This small pinion spins at about 3,600 rpm on a fixed, greased steel pin of 1.5 mm in a micro servo, and passes up to 12 mN m from a plastic wheel to the next gear. Taking its lower end as zero, the plastic wheel is fixed from 0 to 0.8 mm and must not slip; the driven wheel has its teeth from 2.1 to 3.0, with 50 teeth of module 0.175 at 25°, a shift of −1.93 and an 8.43 mm tip circle, on an axis 5.35 mm away. Another gear on the same pin rests on top, at 3.3, and a flat 2.8 mm boss supports the lower end.

The 1.5 mm pin sets the number of teeth. At module 0.175, nine teeth would have roots smaller than the bore. Fourteen leave 0.31 mm of metal under each root and still give a step of 3.6 to 1.

The load is light, so brass is strong enough, and it runs well on a greased steel pin. The piece is cut from drawn pinion wire, which brings the teeth along its whole 3.3 mm length. The bore is reamed to 1.515 mm, with 0.015 mm of play, and chamfered at both ends.

The lower 0.8 mm is turned down from 2.97 to 2.6 mm. What remains of the teeth there drives the plastic wheel by shape, so nothing depends on friction, and the step above the stub is a shoulder for the wheel. The two end faces take the thrust of the boss and of the gear on top.

The part in OpenSCAD (millimetres):

```openscad
// First pinion. Its teeth are turned down to a stub, on which the wheel sits.

$fn = 96;

ROOM = 0.1;
FIRST_WHEEL_WIDTH = 0.8;
FIRST_PINION_MODULE = 0.175;
FIRST_PINION_TEETH = 14;
FIRST_PINION_SHIFT = 0.6;
FIRST_PINION_TIP_D = 2.97;
FIRST_PINION_FORM_D = 2.24;
FIRST_PINION_WIDTH = 3.3;
PRESSURE_ANGLE = 25;
BACKLASH = 0.015;
STUB_D = 2.6;
BORE_PLAY = 0.015;
MIDDLE_PIN_D = 1.5;

FLANK_STEPS = 12;
ROOT_STEPS = 12;
eps = 0.01;

function polar(radius, angle) = radius * [cos(angle), sin(angle)];

function involute(angle) = tan(angle) * 180 / PI - angle;

// The outline of an involute gear with fully rounded roots, with a tooth on +x.
module toothed(gear_module, teeth, shift, tip_d, form_d, alpha = PRESSURE_ANGLE) {
    pitch = 360 / teeth;
    pitch_r = gear_module * teeth / 2;
    form_r = form_d / 2;
    tip_r = tip_d / 2;
    base_r = pitch_r * cos(alpha);
    thickness = gear_module * (PI / 2 + 2 * shift * tan(alpha)) - BACKLASH;

    function roll(r) = acos(min(base_r / r, 1));
    function half_angle(r) =
        thickness / (2 * pitch_r) * 180 / PI + involute(alpha) - involute(roll(r));

    // The round of the root touches both flanks at form_r
    half_gap = pitch / 2 - half_angle(form_r);
    root_r = form_r * (cos(roll(form_r)) - sin(half_gap)) / cos(roll(form_r) + half_gap);
    round_middle = (form_r^2 - root_r^2) / (2 * (form_r * cos(half_gap) - root_r));
    round_r = round_middle - root_r;
    round_angle = atan2(form_r * sin(half_gap), round_middle - form_r * cos(half_gap));

    start_r = max(base_r, form_r);
    radii = [
        form_r,
        for (k = [1:FLANK_STEPS]) start_r + (tip_r - start_r) * pow(k / FLANK_STEPS, 1.5)
    ];

    polygon([
        for (i = [0:teeth - 1])
            let (middle = i * pitch, gap = middle + pitch / 2)
            each [
                for (k = [0:FLANK_STEPS]) polar(radii[k], middle - half_angle(radii[k])),
                polar(tip_r, middle),
                for (k = [FLANK_STEPS:-1:0]) polar(radii[k], middle + half_angle(radii[k])),
                for (k = [1:ROOT_STEPS - 1])
                    let (t = round_angle * (2 * k / ROOT_STEPS - 1))
                    polar(round_middle, gap) - polar(round_r, gap - t)
            ]
    ]);
}

// A gear's bore, chamfered at both ends.
module bore(d, start_z, end_z) {
    r = d / 2;
    rotate_extrude()
        polygon([
            [0, start_z - eps],
            [r + ROOM, start_z - eps],
            [r + ROOM, start_z],
            [r, start_z + ROOM],
            [r, end_z - ROOM],
            [r + ROOM, end_z],
            [r + ROOM, end_z + eps],
            [0, end_z + eps]
        ]);
}

difference() {
    linear_extrude(FIRST_PINION_WIDTH)
        toothed(FIRST_PINION_MODULE, FIRST_PINION_TEETH, FIRST_PINION_SHIFT,
                FIRST_PINION_TIP_D, FIRST_PINION_FORM_D);
    translate([0, 0, -eps])
        linear_extrude(FIRST_WHEEL_WIDTH + eps)
            difference() {
                circle(FIRST_PINION_TIP_D);
                circle(d = STUB_D);
            }
    bore(MIDDLE_PIN_D + BORE_PLAY, 0, FIRST_PINION_WIDTH);
}
```
